Background: a drive high on a robot's shin works the foot through a push rod. The crank between them is needed 40 times a year.

Datum: the drive's output face, z = 0, with -z into the shin and x along the crank.
- Output: 11 mm pilot; eight places on a 22 mm circle, first at 22.5°, alternately 4 mm dowels (8 mm proud) and M4 × 20 screws. The drive's own bearing is centred at z = +11.
- Shin wall: 42 mm bore, ending at z = -4.5. Beyond it the room has a radius of 23.5 mm and is open toward the rod.
- Second bearing, 40 × 52 × 7 mm: z = -29.5 to -36.5.
- Rod end: 12 mm ball on an 8 mm pin at x = 48, z = -17. The pin's head is 11 mm across and 1.5 high.
- The rod swings 40° either way from square to the crank, and 43° when the foot meets its stops. Its 13 mm lock nut lies 24 to 28 mm from the pin.
- Rod force 3.6 kN in landings; peak torque 142 Nm. Outdoors.

The rod pulls 17 mm away from the drive's face, so a crank on the drive alone would tilt its bearing. I carry the far end too, on a 40 mm journal. The bearings are 44 mm apart and the rod is 28 mm from the drive's, so the second takes 3.6 × 28 / 44 = 2.3 kN and the drive's 1.3 kN.

A fork with a 12.1 mm gap puts the pin in double shear: 3,600 / (2 × 50) = 36 MPa. Its cheeks are 5.45 mm thick, and the pin's head is sunk in one. The arm narrows to 23 mm beside the eye, so that the lock nut passes when the rod folds back.

A 38 mm neck passes the shin's bore, and the hub widens to 44 mm behind it. From the far end I hollow the hub to 32 mm, leaving a 10 mm floor for the output screws; this also lets the key in. It is 7075-T6, milled from plate and anodised.

The part in FreeCAD (millimetres):

```python
"""Ankle crank."""

import math
import FreeCAD as App
import Part
from FreeCAD import Vector

CLEARANCE = {2: 2.4, 2.5: 2.9, 3: 3.4, 4: 4.5, 5: 5.5, 6: 6.6}
COUNTERBORE = {2: 4.5, 2.5: 5.5, 3: 6.5, 4: 8, 5: 10, 6: 11}
PRESS = 0.02
TIGHT = 0.04
JOURNAL_FIT = 0.01  # k5, in a ball bearing
PROUD = 1
ANKLE_PILOT = 11
ANKLE_OUTPUT = (4, 22, 8)  # screw size, bolt circle and count
ANKLE_GRIP = 4  # what an output screw grips of the link
ANKLE_DOWELS = 2  # at every how many places
SHIN_W = 37.8
ANKLE_SEAT = 0.9
ANKLE_WALL_X = 12.5
ANKLE_CRANK = 48
CLEVIS_W, CLEVIS_GAP, CLEVIS_EYE, PIN_HEAD = 23, 12.1, 11, (3, 1.5)  # the fork at each end of the push rod; a pin's head, over its diameter and high
CRANK_NECK, CRANK_HUB, CRANK_HOLLOW, CRANK_FLOOR, CRANK_ROOT = 38, 44, 32, 10, 20
CRANK_WAIST = (37, 11.5, 40)  # clears the rod's lock nut: place, half width and radius
CRANK_BEARING_BORE, CRANK_BEARING_WIDTH = 40, 7  # thin ball bearing 40 x 52 x 7, sealed, 5.5 kN static
ROD_END_D = 8  # bore in the ball (H7)
ANKLE_FACE = SHIN_W / 2 - ANKLE_SEAT - PROUD


def tangent(a, b, z):
    """Both ends of the line that runs past wheels a and b (x, y, radius): a negative radius is a hollow."""
    (xa, ya, ra), (xb, yb, rb) = a, b
    way = math.atan2(yb - ya, xb - xa) - math.asin((rb - ra) / math.hypot(xb - xa, yb - ya))
    out = Vector(math.sin(way), -math.cos(way), 0)
    return Vector(xa, ya, z) + out * ra, Vector(xb, yb, z) + out * rb


def make_arm(z, height):
    """The fork's outline, from the hub's axis past the waist and round the eye."""
    x, half, sweep = CRANK_WAIST
    waist = (x, -half - sweep, -sweep)
    p1, p2 = tangent((0, 0, CRANK_HUB / 2), waist, z)
    p4, p5 = tangent(waist, (ANKLE_CRANK, 0, CLEVIS_EYE), z)
    centre = Vector(x, -half - sweep, z)
    p3 = centre + ((p2 + p4) * 0.5 - centre).normalize() * sweep
    q1, q2, q3, q4, q5 = [Vector(p.x, -p.y, p.z) for p in (p1, p2, p3, p4, p5)]
    axis = Vector(0, 0, z)
    outline = [
        Part.LineSegment(axis, p1),
        Part.LineSegment(p1, p2),
        Part.Arc(p2, p3, p4),
        Part.LineSegment(p4, p5),
        Part.Arc(p5, Vector(ANKLE_CRANK + CLEVIS_EYE, 0, z), q5),
        Part.LineSegment(q5, q4),
        Part.Arc(q4, q3, q2),
        Part.LineSegment(q2, q1),
        Part.LineSegment(q1, axis),
    ]
    wire = Part.Wire([line.toShape() for line in outline])
    return Part.Face(wire).extrude(Vector(0, 0, height))


def sink(diameter, depth, place, way=-1):
    """A round hole, down from its place or up (way 1)."""
    return Part.makeCylinder(diameter / 2, depth, place, Vector(0, 0, way))


def boss(diameter, height, start):
    return Part.makeCylinder(diameter / 2, height, Vector(0, 0, start))


def output_holes(thickness):
    """Pilot bore, dowel holes and screw holes of a link that lies under z = 0, against a drive's output."""
    m, circle, count = ANKLE_OUTPUT
    holes = [sink(ANKLE_PILOT, thickness, Vector(0, 0, 0))]
    for k in range(count):
        angle = math.radians((k + 0.5) * 360 / count)
        x, y = circle / 2 * math.cos(angle), circle / 2 * math.sin(angle)
        if k % ANKLE_DOWELS == 0:
            holes.append(sink(m + PRESS, thickness, Vector(x, y, 0)))
        else:
            # Room for a cap screw that grips the last millimetres of depth.
            holes.append(sink(CLEARANCE[m], thickness, Vector(x, y, -thickness), 1))
            holes.append(sink(COUNTERBORE[m], thickness - ANKLE_GRIP, Vector(x, y, -thickness), 1))
    return holes


def rod_pin_hole(place):
    """Through both cheeks of a fork; the pin's head lies flush in the first."""
    return [
        sink(ROD_END_D - TIGHT, CLEVIS_W, place),
        sink(ROD_END_D + PIN_HEAD[0] + 0.5, PIN_HEAD[1], place),
    ]


def make_ankle_crank():
    """Borne on both sides, by the drive and by a bearing on its far end. Its fork holds the rod's pin in the middle of the shin."""
    near = CLEVIS_W / 2 - ANKLE_FACE
    far = -CLEVIS_W / 2 - ANKLE_FACE
    end = -ANKLE_FACE - ANKLE_WALL_X - CRANK_BEARING_WIDTH
    shoulder = end + CRANK_BEARING_WIDTH

    part = boss(CRANK_HUB, near - shoulder, shoulder).fuse(make_arm(far, CLEVIS_W)).removeSplitter()
    part = part.cut(Part.makeBox(2 * ANKLE_CRANK - CRANK_ROOT, 2 * CRANK_HUB, CLEVIS_GAP,
                                 Vector(CRANK_ROOT, -CRANK_HUB, -CLEVIS_GAP / 2 - ANKLE_FACE)))
    part = part.fuse(boss(CRANK_NECK, -near, near))
    part = part.fuse(boss(CRANK_BEARING_BORE + JOURNAL_FIT, CRANK_BEARING_WIDTH, end)).removeSplitter()

    holes = [sink(CRANK_HOLLOW, -end - CRANK_FLOOR, Vector(0, 0, end), 1)]
    holes += output_holes(CRANK_FLOOR)
    holes += rod_pin_hole(Vector(ANKLE_CRANK, 0, near))
    for hole in holes:
        part = part.cut(hole)
    return part.removeSplitter()


result = make_ankle_crank()
Part.show(result)
```
